At the top of a wall printer's mast, the lift belt turns round a free-running wheel. This note covers that wheel.

The belt is 15 mm wide with its teeth inward. The tooth tips lie 2.51 mm inside the pitch line, and the back lies 1.17 mm outside it. The drive pulley below has 30 teeth of 5 mm pitch, and both belt runs must hang parallel. Each run pulls with up to 375 N, at 0.5 m/s.

The wheel turns on two 6000 ball bearings (10 × 26 × 8) on a fixed pin. Measured from the wheel's mid-plane along the axis, the bearings' outer end faces lie at ±10.5 mm. The lower rim dips into a slot 23 mm wide, centred on the same plane.

The belt must not climb off, even if the mast is slightly out of true. 200 a year, for dry indoor use.

For parallel runs the belt's pitch line needs the same radius here as on the drive pulley: 30 × 5 / 2π = 23.87 mm. The belt rides on its tooth tips, 2.51 mm further in, so a plain face of 42.7 mm diameter does it, and no teeth have to be cut.

The face is 17 mm wide, 1 mm more than the belt on each side. Flanges of 51 mm diameter stand 0.46 mm above the belt's back and keep it on. They are 2 mm thick, which makes the wheel 21 mm wide and leaves 1 mm on each side in the slot.

The load keeps its direction while the wheel turns, so the outer rings would creep in a loose seat. I bore the seats to 25.985 mm for a press fit. A 5 mm web with a 22 mm bore gives each ring a shoulder and sets the end faces at ±10.5 mm.

It is turned from 6061 bar: one side in the first chucking, the second seat in soft jaws.

The model, in CadQuery:

```python
"""Idler."""

import math
import cadquery as cq

BELT_PITCH = 5
BELT_LAND = 0.57
BELT_TOOTH = 1.94
PULLEY_FACE = 17
LIFT_TEETH = 30
LIFT_R = LIFT_TEETH * BELT_PITCH / (2 * math.pi)
IDLER_W = 21
IDLER_FLANGE = 51
IDLER_BEARING, IDLER_BEARING_W, IDLER_BORE = 26, 8, 22  # 6000
IDLER_SEAT = IDLER_BEARING - 0.015
IDLER_D = 2 * (LIFT_R - BELT_LAND - BELT_TOOTH)

half, seat, face = IDLER_W / 2, IDLER_SEAT / 2, PULLEY_FACE / 2
side = [
    (IDLER_BORE / 2, half - IDLER_BEARING_W),
    (seat, half - IDLER_BEARING_W),
    (seat, half - 0.5),
    (seat + 0.5, half),
    (IDLER_FLANGE / 2, half),
    (IDLER_FLANGE / 2, face),
    (IDLER_D / 2, face),
]
idler = (
    cq.Workplane("XZ")
    .polyline([(r, -z) for r, z in side] + side[::-1])
    .close()
    .revolve(360, (0, 0), (0, 1))
)

result = idler
```
